- Driving half of a stepless traction drive in a prosthetic elbow.
- Datum: the centre of the working face; sizes in mm, depths measured behind the face.
- A hardened, crowned roller (20 diameter, crown radius 5) is pressed on the face with 240 N. It moves along a radius from 2 to 18 while running.
- At radius 19.7 the roller must run free: it has to sink at least 0.25 there. A stop lets the disc follow it by only 0.08.
- A 6804 ball bearing, 20 x 32 x 7, carries this piece. Its ring lies between 2.7 and 9.7.
- The motor gives 46 mN m at 4,000 rpm through a loose tang, 1.7 thick and 4 wide, which reaches from the rear to 7.1.
- Two plates 42 apart limit the diameter.
- Traction grease, no coolant.
- 300 needed yearly.

A crowned roller under 240 N touches only a small spot, at an estimated 2.3 GPa. That calls for hardened bearing steel, 100Cr6, with a ground face.

The disc is 40 mm across. Its face ends at 18 mm radius, where a ramp of 13° begins; a radius of 5 mm, tangent to both, rounds the ridge between them. At 19.7 mm the face is 1.7 x tan 13° = 0.39 mm lower; the roller's crown rides on the slope and gives back 0.13, so the roller sinks 0.26 mm. Face, radius and ramp are ground in one holding, because so small a drop leaves no room for a second set-up's error.

A sharp ridge at 18 mm would lie just where the running track ends: half of the contact spot would hang over it there, and the loaded roller would cross it whenever the motor is uncoupled. The radius begins at 17.43 mm, so the last 0.57 mm of the running track lies on it, at about 3.0 GPa instead of 2.3. That tires the steel some eleven times as fast, so an endurance run with the loaded roller at 18 mm must come before the series. The radius ends at 18.56 mm, just short of the 18.58 mm where the crown touches the slope at the end of its travel, so the roller still sinks 0.26 mm.

The plate is 2.2 mm thick. Behind it a 22.5 mm shoulder sets the bearing, and a 20 mm journal, 7 mm long, fills it. The bearing takes the tilting moment of 240 N x 18 mm = 4.3 N m.

A slot 2 mm wide and 3 mm deep takes the tang. Its 0.3 mm of play absorbs the offset between motor and bearing.

The part in FreeCAD (millimetres):

```python
"""Disc. The face is on z = 0. Its own ball bearing takes the roller's 240 N and their moment; the motor only turns it, by a loose tang.
On the ramp at the rim the roller runs clear of it, which uncouples the motor for the free swing."""

import math
import FreeCAD as App
import Part
from FreeCAD import Vector

BEARING_PRESS = 0.01
DISC_BEARING = (20, 32, 7)
DISC_D = 40
DISC_T = 2.2
DISC_RAMP = (18, 13)
DISC_ROUND = 5      # the radius between face and ramp: the loaded roller crosses it
DISC_TANG = (2, 3)
MOTOR = (36, 13, 4)


def revolved(points):
    """A half section (radius, z) turned about z."""
    wire = Part.makePolygon([Vector(r, 0, z) for r, z in points + points[:1]])
    return Part.Face(wire).revolve(Vector(0, 0, 0), Vector(0, 0, 1), 360)


DISC_HUB = (DISC_T + 0.5, DISC_T + 0.5 + DISC_BEARING[2])
DISC_FACE = [(0, 0), (DISC_RAMP[0], 0), (DISC_D / 2, (DISC_D / 2 - DISC_RAMP[0]) * math.tan(math.radians(DISC_RAMP[1])))]

disc = revolved([*DISC_FACE, (DISC_D / 2, DISC_T), (0, DISC_T)])
face_edge = [e for e in disc.Edges if isinstance(e.Curve, Part.Circle) and abs(e.CenterOfMass.z) < 1e-4]
disc = disc.makeFillet(DISC_ROUND, face_edge)

# shoulder and bearing seat, with their outer edges chamfered
c = 0.2
shoulder_r = (DISC_BEARING[0] + 2.5) / 2
seat_r = (DISC_BEARING[0] + BEARING_PRESS) / 2
hub = revolved([
    (0, DISC_T - 1),
    (shoulder_r, DISC_T - 1),
    (shoulder_r, DISC_HUB[0] - c),
    (shoulder_r - c, DISC_HUB[0]),
    (seat_r, DISC_HUB[0]),
    (seat_r, DISC_HUB[1] - c),
    (seat_r - c, DISC_HUB[1]),
    (0, DISC_HUB[1]),
])

# slot for the tang
r = DISC_TANG[0] / 2
x = (MOTOR[2] + 3) / 2 - r
z = DISC_HUB[1]
slot = Part.Wire([
    Part.LineSegment(Vector(-x, -r, z), Vector(x, -r, z)).toShape(),
    Part.Arc(Vector(x, -r, z), Vector(x + r, 0, z), Vector(x, r, z)).toShape(),
    Part.LineSegment(Vector(x, r, z), Vector(-x, r, z)).toShape(),
    Part.Arc(Vector(-x, r, z), Vector(-x - r, 0, z), Vector(-x, -r, z)).toShape(),
])
tang = Part.Face(slot).extrude(Vector(0, 0, -DISC_TANG[1]))

result = disc.fuse(hub).removeSplitter().cut(tang)
Part.show(result)
```
